A small servo needs a rear closure that also carries a free-turning disc for the customer's link. Heights are in mm above the board's outer face; places are (across, along) from the output axis, with across positive to the left as seen from outside, motor end up.

- Case: 20 x 34 outline, axis 9.5 from one end; joint face at -0.8, inside a 0.45 skirt that ends at -0.1.
- Board: 17.7 x 31.7, 0.8 thick, centred in the case; its corners are cut away beyond 5.75 across, below -2.55 and above 17.55 along. Two screw heads on it, 2.5 across and 0.8 high, at (-7.2, 15.7) and (7.2, 2.7).
- Two sockets, 6.0 high, fill 5.5 to 10.0 across on each side and 5.25 to 13.15 along; plugs enter from above, keys inward.
- Disc: 14 diameter, from 3.7 to 6.4; its 7.6 hub reaches down to 1.9. Links sweep just above 6.4.
- Disc's bearing sleeve: 4.14 bore with a flat 1.77 from the axis, seated at 4.5; its 2 mm screw ends at 0.8.
- Case posts: 1.2 diameter, 1.4 high, at (-7.6, 3.6) and (7.6, 14.8).
- Screws from below: 1.4, ending at 2.2, at (±7.6, -4.4 and 19.4). Frame screws: 2.0, at (±8, -7.5 and 22.5).
- Light window: 5.0 x 2.0, centred at (0, 10.1).
- Side load on the disc: 17 N. Yearly need: 50,000.

The disc and the sockets set the heights. Over the motor end, the panel stands at 6.0 mm, level with the sockets and 0.4 mm under the sweeping link. Under the disc, the deck drops to 3.4 mm, which leaves 0.3 mm of air.

Between the sockets a bridge 10.6 mm wide joins the two levels, with 0.2 mm to each socket. A 37-degree ramp on it carries the window's opening. Notches in its sides clear the plugs' keys.

An 8.2 mm dish takes the disc's hub. From its floor rises a 4.2 mm boss with a flat, so the sleeve pressed onto it can't turn and loosen its screw.

One moulding in PA6-GF30 gives all of this, with walls about 1 mm thick, thinned to 0.45 mm where they enter the case's skirt, and takes thread-forming screws directly. The case screws have 3 mm of thread in blind 1.2 mm pilots, so none breaks through the cover's outer face. Two 1.25 mm seats fit over the case's posts and locate the cover.

The model, in CadQuery:

```python
"""Rear cover. The origin lies on the output axis in the disc's outer face, 6.4 above the board's, and z runs down into the case: z = 6.4 - height.
x is across and y is along. The idler is the disc, and its cap is the bearing sleeve."""

import math
import cadquery as cq

WIDTH, LENGTH = 20, 34
AXIS_TO_END = 9.5
MIDDLE_Y = LENGTH / 2 - AXIS_TO_END
CORNER, EDGE = 0.8, 0.4  # chamfers of the corners and of the faces' rims
MOUNT_PATTERN, MOUNT_HOLE = (16, 30), 1.7  # pilot holes for 2 mm thread-forming screws
DRAFT = 0.6  # of the side walls, which are polished; only the faces, the ramp and the chamfers are grained
WALL, RIB, FILLET, FLOOR_FILLET = 1.0, 0.8, 0.5, 0.3
SKIRT = 0.45
SLIP = 0.1
LEAD_IN, BREAK, CLEAR = 0.3, 0.1, 0.1  # chamfers of seats and of small edges, room between pieces
FINE_LEAD_IN = 0.2  # where a wall is too thin for the full one
PANEL_Z, DECK_Z = 0.4, 3.0  # the idler stands proud of the panel, so that a link passes over it
BOARD_Z, BOARD_THICK = 6.4, 0.8
REAR_JOINT_Z = BOARD_Z + BOARD_THICK
POCKET_Y, POCKET_LONG = 9.2, 8.2
DECK_END, PANEL_START = POCKET_Y - POCKET_LONG / 2, POCKET_Y + POCKET_LONG / 2
BRIDGE_WIDE = 10.6  # leaves 0.2 to each socket
KEY_NOTCH, KEY_NOTCH_R = (0.4, 2.4), 0.1  # clears the plug's key
TONGUE_R = 8.7
RAMP_ANGLE = 37
WINDOW, WINDOW_Y = (5.0, 2.0), 10.1
KEEL_Z = 5.7  # underside of the step between tongue and ramp
SCREW_PATTERN = (15.2, 23.8)
SCREW_PILOT = 1.2
PILOT_FLOOR = 0.7
SCREW_BOSS_R = 1.7
CENTRE_HEAD = (3.8, 0.9)
CAP_Z = CENTRE_HEAD[1] + 2 * CLEAR  # the screw lies under the idler's face
IDLER_BOSS_D, IDLER_BOSS_FLAT, IDLER_BOSS_END_Z, IDLER_PILOT = 4.2, 1.8, 6.1, 1.7
DISH_D = 8.2
DISH_Z = 4.6
LEDGE_PATTERN = (15.2, 11.2)
POST_SEAT_D = 1.25
POST_BOSS = (3.4, 2.6)  # in the rear cover, in the corner of two walls


def pattern(size, middle_y):
    return [(i * size[0] / 2, middle_y + j * size[1] / 2) for i in (-1, 1) for j in (-1, 1)]


MOUNTS_AT, SCREWS_AT = pattern(MOUNT_PATTERN, MIDDLE_Y), pattern(SCREW_PATTERN, MIDDLE_Y)
POSTS_AT = pattern(LEDGE_PATTERN, POCKET_Y)[::3]  # on one diagonal
RAMP_SLOPE = math.tan(math.radians(RAMP_ANGLE))
RAMP_THICK = WALL / math.cos(math.radians(RAMP_ANGLE))  # measured along z
DRAFT_SLOPE = math.tan(math.radians(DRAFT))
CAP_SEAT_Z = CAP_Z + RIB


def circle(diameter, z, at=(0, 0)):
    return cq.Workplane("XY", origin=(*at, z)).circle(diameter / 2)


def band(wide, y0, y1, z):
    return cq.Workplane("XY", origin=(0, (y0 + y1) / 2, z)).rect(wide, y1 - y0)


def rounded(wide, long, radius, at, z):
    sketch = cq.Sketch().rect(wide, long).vertices().fillet(radius)
    return cq.Workplane("XY", origin=(*at, z)).placeSketch(sketch)


def case_outline(start, end, z, inset=0.0):
    """The case from y = start to its far end (end = 1) or its near end (end = -1)."""
    side, tip = end * (WIDTH / 2 - inset), MIDDLE_Y + end * (LENGTH / 2 - inset)
    corner = end * (CORNER - inset * (2 - math.sqrt(2)))
    return (
        cq.Workplane("XY", origin=(0, 0, z))
        .polyline([
            (-side, start), (side, start), (side, tip - corner),
            (side - corner, tip), (corner - side, tip), (-side, tip - corner),
        ])
        .close()
    )


def room_outline(start, end, z, inset=0.0):
    """The inside of the case from y = start to one end, between the corner blocks that hold the screws and mounting holes."""
    side, tip = end * (WIDTH / 2 - WALL - inset), MIDDLE_Y + end * (LENGTH / 2 - WALL - inset)
    neck = end * (SCREW_PATTERN[0] / 2 - SCREW_BOSS_R - inset)
    shoulder = MIDDLE_Y + end * (SCREW_PATTERN[1] / 2 - SCREW_BOSS_R - inset)
    r, boss_r = end * (FILLET - inset), end * (SCREW_BOSS_R + inset)
    start += end * inset
    return (
        cq.Workplane("XY", origin=(0, 0, z))
        .moveTo(-side, start)
        .lineTo(side, start)
        .lineTo(side, shoulder - r)
        .tangentArcPoint((side - r, shoulder), relative=False)
        .lineTo(neck + boss_r, shoulder)
        .tangentArcPoint((neck, shoulder + boss_r), relative=False)
        .lineTo(neck, tip - r)
        .tangentArcPoint((neck - r, tip), relative=False)
        .lineTo(r - neck, tip)
        .tangentArcPoint((-neck, tip - r), relative=False)
        .lineTo(-neck, shoulder + boss_r)
        .tangentArcPoint((-neck - boss_r, shoulder), relative=False)
        .lineTo(r - side, shoulder)
        .tangentArcPoint((-side, shoulder - r), relative=False)
        .close()
    )


def hollow(start, end, mouth_z, floor_z):
    """A drafted room with a fillet round its floor."""
    wide = room_outline(start, end, mouth_z).val()
    narrow = room_outline(start, end, floor_z, (mouth_z - floor_z) * DRAFT_SLOPE).val()
    room = cq.Workplane(obj=cq.Solid.makeLoft([wide, narrow], True))
    return room.faces("<Z").edges().fillet(FLOOR_FILLET)


def ramp(below=0.0, foot=BOARD_Z):
    """What lies under the ramp and the panel, from that far below their faces down to the foot."""
    top = min(below, WALL)
    knee, end = PANEL_START + (below - top) / RAMP_SLOPE, PANEL_START + 2 * WALL
    return (
        cq.Workplane("YZ")
        .polyline([
            (knee, PANEL_Z + top), (end, PANEL_Z + top), (end, foot),
            (knee - (foot - PANEL_Z - top) / RAMP_SLOPE, foot),
        ])
        .close()
        .extrude(WIDTH / 2, both=True)
    )


def keyed_outline(diameter, flat, z):
    """A round with one flat, that far from its axis."""
    half = math.sqrt((diameter / 2) ** 2 - flat**2)
    return (
        cq.Workplane("XY", origin=(0, 0, z))
        .moveTo(flat, -half)
        .lineTo(flat, half)
        .threePointArc((-diameter / 2, 0), (flat, -half))
        .close()
    )


def mouth(at, diameter, z, inward, size=LEAD_IN):
    """The cone that chamfers a hole's mouth at depth z; inward is 1 if the hole runs into the case, -1 if it runs outward."""
    return cq.Solid.makeCone(diameter / 2 + size, diameter / 2, size, cq.Vector(*at, z), cq.Vector(0, 0, inward))


# bridge between the socket pockets, with a notch in each side
tongue = (
    cq.Workplane("XZ")
    .polyline([(0, DECK_Z), (TONGUE_R - EDGE, DECK_Z), (TONGUE_R, DECK_Z + EDGE), (TONGUE_R, BOARD_Z), (0, BOARD_Z)])
    .close()
    .revolve(360, (0, 0), (0, 1))
)
bridge_sides = band(BRIDGE_WIDE, DECK_END - WALL, PANEL_START + WALL, BOARD_Z).extrude(-(BOARD_Z + WALL), taper=DRAFT)
spread = (BOARD_Z + WALL) * DRAFT_SLOPE
for x in (-BRIDGE_WIDE / 2, BRIDGE_WIDE / 2):
    notch = rounded(2 * (KEY_NOTCH[0] + spread), KEY_NOTCH[1] + 2 * spread, KEY_NOTCH_R + spread, (x, POCKET_Y), -WALL)
    bridge_sides = bridge_sides.cut(notch.extrude(BOARD_Z + WALL, taper=DRAFT))
bridge = ramp().union(tongue).intersect(bridge_sides)

aisle = BRIDGE_WIDE - 2 * (KEY_NOTCH[0] + RIB)
room_under_bridge = (
    ramp(RAMP_THICK)
    .union(circle(2 * (TONGUE_R - WALL), BOARD_Z).extrude(-(BOARD_Z - DECK_Z - WALL)))
    .union(band(WIDTH, 0, PANEL_START, BOARD_Z).extrude(-(BOARD_Z - KEEL_Z)))
    .intersect(band(aisle, DECK_END - 2 * WALL, PANEL_START + 2 * WALL, BOARD_Z).extrude(-BOARD_Z, taper=DRAFT))
)

# panel and deck, each with its chamfered rim, and the bridge between the socket pockets
cover = bridge
for start, end, top in ((PANEL_START, 1, PANEL_Z), (DECK_END, -1, DECK_Z)):
    block = case_outline(start, end, BOARD_Z).extrude(-(BOARD_Z - top), taper=DRAFT).faces("<Z").edges().chamfer(EDGE)
    skirt = case_outline(start, end, BOARD_Z, SKIRT + SLIP).extrude(BOARD_THICK)
    cover = cover.union(block).union(skirt)

# hollow side, with a seat for each of the middle case's posts; the board lies inside the spigot, clear of the walls
cover = (
    cover.cut(hollow(PANEL_START + RIB, 1, BOARD_Z, PANEL_Z + WALL))
    .cut(hollow(DECK_END - RIB, -1, BOARD_Z, DECK_Z + WALL))
    .cut(room_under_bridge)
)
for at in POSTS_AT:
    face_z = DECK_Z if at[1] < DECK_END else PANEL_Z
    boss = rounded(*POST_BOSS, FILLET, at, face_z + WALL / 2).extrude(BOARD_Z - face_z - WALL / 2, taper=DRAFT)
    seat = circle(POST_SEAT_D, BOARD_Z, at).extrude(-(BOARD_Z - face_z - WALL), taper=DRAFT / 2)
    cover = cover.union(boss).cut(seat).cut(mouth(at, POST_SEAT_D, BOARD_Z - CLEAR, -1, FINE_LEAD_IN))
for end in (1, -1):
    cover = cover.cut(room_outline(MIDDLE_Y, end, BOARD_Z - CLEAR).extrude(BOARD_THICK + CLEAR))
window = cq.Workplane("XY", origin=(0, WINDOW_Y, KEEL_Z)).rect(WINDOW[0] + 2 * SLIP, WINDOW[1] + 2 * SLIP)
cover = cover.cut(window.extrude(-KEEL_Z))

# dish for the idler's hub, and the boss, with a flat that keeps the cap, and so the screw, from turning
idler_boss = (
    keyed_outline(IDLER_BOSS_D, IDLER_BOSS_FLAT, CAP_SEAT_Z)
    .extrude(DISH_Z - CAP_SEAT_Z)
    .faces("<Z")
    .edges()
    .chamfer(FINE_LEAD_IN)
)
cover = (
    cover.union(circle(DISH_D + 2 * RIB, DECK_Z + WALL / 2).extrude(DISH_Z + RIB - DECK_Z - WALL / 2, taper=DRAFT))
    .cut(circle(DISH_D, DECK_Z).extrude(DISH_Z - DECK_Z, taper=DRAFT))
    .union(idler_boss)
    .union(circle(IDLER_BOSS_D, DISH_Z).extrude(IDLER_BOSS_END_Z - DISH_Z))
    .cut(circle(IDLER_PILOT, 0).extrude(BOARD_Z))
)

# mounting holes with broken edges, and blind pilots for the case screws
for mount, at in zip(MOUNTS_AT, SCREWS_AT):
    face_z = DECK_Z if at[1] < DECK_END else PANEL_Z
    cover = (
        cover.cut(circle(MOUNT_HOLE, 0, mount).extrude(REAR_JOINT_Z))
        .cut(mouth(mount, MOUNT_HOLE, face_z, 1, BREAK))
        .cut(circle(SCREW_PILOT, REAR_JOINT_Z, at).extrude(-(REAR_JOINT_Z - face_z - PILOT_FLOOR)))
        .cut(mouth(at, SCREW_PILOT, REAR_JOINT_Z, -1, FINE_LEAD_IN))
    )

result = cover
```
